- One of three equal legs that carry the pillar of a period-style side table. 360 a year.
- Datum: pillar axis and floor.
- The pillar has a flat for the leg, 26 mm from the axis, 40.6 mm wide, from 126 to 210 mm up.
- In the flat is a dovetail socket, open below, its back 12 mm from the axis. Its flanks are at 14 degrees. They end 196 mm up, where the socket is 21 mm wide at the back and 14 mm at the mouth; above them the cutter's round end runs on to 206.5 mm at the back. Each flank widens 1 in 100 toward the foot.
- A tie plate lies under pillar and leg at 126 mm; its 3 × 25 mm screw enters the leg 38 mm from the axis.
- A rubber foot, 22 mm across and 5 mm thick, sits 264 mm from the axis.
- Load: 120 N upward at the foot.
- Keep within 300 mm of the axis.
- The shop has a router but no hand carver.

The foot's 120 N acts 238 mm from the joint, so the leg must hold 29 N m there. It is mahogany, with the grain running from joint to toe so that the slender part isn't short-grained.

With no carver, the S-curve is routed from plank on both faces and sanded, so nothing is undercut. The blank then stands on end for its dovetail. The tail follows the socket's taper: it enters loose and draws tight. Its back stops 0.1 mm short, for glue, and 1 mm chamfers at the upper end help it in. At the 14 mm neck, over 70 mm of height, bending is 29,000/11,400 = 2.5 MPa.

The leg is 40 mm thick at the pillar, almost as wide as the flat. Its slimmest part is about 31 × 33 mm, where 120 N × 120 mm gives roughly 4 MPa, allowing for the rounded back. The foot is flat underneath for the rubber, and the toe ends at 277 mm.

The model, in CadQuery:

```python
"""Leg. x from the column's axis, y from the floor, z through the thickness."""

from math import radians, sin, tan
import cadquery as cq

GLUE = 0.1  # glue line of a joint
PILOT = 0.7  # pilot hole over screw diameter
COLUMN_FOOT = 126
LEG_TOP = 210
LEG_T, LEG_FLAT = 40, 26
GLIDE_T = 5
LEG_SHOULDER = [(35, LEG_TOP), (38, 201, 9), (100, 183, 90)]
LEG_BACK = [(129, 151, 50), (149, 38, 56), (270, 43, 31), (277, GLIDE_T)]
LEG_BELLY = [(175, GLIDE_T, 50), (124, 38, 110), (92, 113, 75), (65, 138, 14), (47, COLUMN_FOOT, 12)]
LEG_PLAN = [(0, LEG_T / 2), (95, LEG_T / 2, 300), (175, 14.5, 300), (215, 15, 150), (252, 20, 80), (290, 16)]  # half thickness
RIDGE = [(LEG_FLAT, 229), (100, 187, 90), *LEG_BACK]  # the rounded back dies out toward the column
RIDGE_ARCH = [(0, 0.6), (11, -4.5), (22, -12)]  # its section: from the middle, above the back
DOVETAIL_W, DOVETAIL_DEEP, DOVETAIL_ANGLE, DOVETAIL_TOP = 21, 14, 14, 196
DOVETAIL_TAPER = 0.01  # each flank widens toward the foot: the leg enters loose and draws tight as it seats
TAIL_LEAD, TAIL_LEAD_L = 1, 5  # chamfers at the tail's upper end
DOVETAIL_BACK = LEG_FLAT - DOVETAIL_DEEP
DOVETAIL_NECK = DOVETAIL_W - 2 * DOVETAIL_DEEP * tan(radians(DOVETAIL_ANGLE))
SPIDER_AT = 38
SPIDER_SCREW_D, SPIDER_SCREW_L = 3, 25


def outline(workplane, corners):
    """Straight lines between the corners, rounded where a corner has a radius."""
    line = workplane.moveTo(*corners[0])
    for before, corner, after in zip(corners, corners[1:], [*corners[2:], corners[0]]):
        if len(corner) == 2:
            line = line.lineTo(*corner)
            continue
        x, y, radius = corner
        at = cq.Vector(x, y)
        u = (cq.Vector(*before[:2]) - at).normalized()
        v = (cq.Vector(*after[:2]) - at).normalized()
        half = u.getAngle(v) / 2
        start = at + u * (radius / tan(half))
        middle = at + (u + v).normalized() * (radius / sin(half) - radius)
        end = at + v * (radius / tan(half))
        line = line.lineTo(start.x, start.y).threePointArc(middle, end)
    return line


def dovetail(y, less=0):
    """Section of the tail at height y; less: what comes off each flank."""
    more = (DOVETAIL_TOP - y) * DOVETAIL_TAPER - less
    back = DOVETAIL_W / 2 - GLUE * tan(radians(DOVETAIL_ANGLE)) + more
    neck = DOVETAIL_NECK / 2 + more
    x = DOVETAIL_BACK + GLUE
    return (
        cq.Workplane("XZ", origin=(0, y, 0))
        .polyline([(x, -back), (LEG_FLAT, -neck), (LEG_FLAT, neck), (x, back)])
        .close()
        .val()
    )


LEG_SIDE = [(LEG_FLAT, COLUMN_FOOT), (LEG_FLAT, LEG_TOP), *LEG_SHOULDER, *LEG_BACK, *LEG_BELLY]
PAST_TOE = tuple(b + (b - a) / 10 for a, b in zip(*LEG_BACK[-2:]))

side = outline(cq.Workplane("XY", origin=(0, 0, -LEG_T / 2)), LEG_SIDE).close().extrude(LEG_T)
plan = (
    outline(cq.Workplane("XZ"), [*LEG_PLAN, *((c[0], -c[1], *c[2:]) for c in reversed(LEG_PLAN))])
    .close()
    .extrude(-LEG_TOP)
)

# Two arcs round the back and meet in a ridge
path = outline(cq.Workplane("XY"), [*RIDGE[:-1], PAST_TOE]).wire()
top, (mid_x, mid_y), (end_x, end_y) = RIDGE_ARCH
ridge = (
    cq.Workplane(
        cq.Plane(
            origin=(*RIDGE[0], 0),
            xDir=(0, 0, -1),
            normal=(RIDGE[1][0] - RIDGE[0][0], RIDGE[1][1] - RIDGE[0][1], 0),
        )
    )
    .moveTo(*top)
    .threePointArc((mid_x, mid_y), (end_x, end_y))
    .lineTo(end_x, 3)
    .lineTo(-end_x, 3)
    .lineTo(-end_x, end_y)
    .threePointArc((-mid_x, mid_y), top)
    .close()
    .sweep(path, transition="transformed")
)

tail = cq.Solid.makeLoft(
    [dovetail(COLUMN_FOOT), dovetail(DOVETAIL_TOP - TAIL_LEAD_L), dovetail(DOVETAIL_TOP, TAIL_LEAD)], True
)

pilot = (
    cq.Workplane("XZ", origin=(SPIDER_AT, COLUMN_FOOT, 0))
    .circle(PILOT * SPIDER_SCREW_D / 2)
    .extrude(-SPIDER_SCREW_L)
)

result = side.intersect(plan).cut(ridge).union(cq.Workplane(obj=tail)).cut(pilot)
```
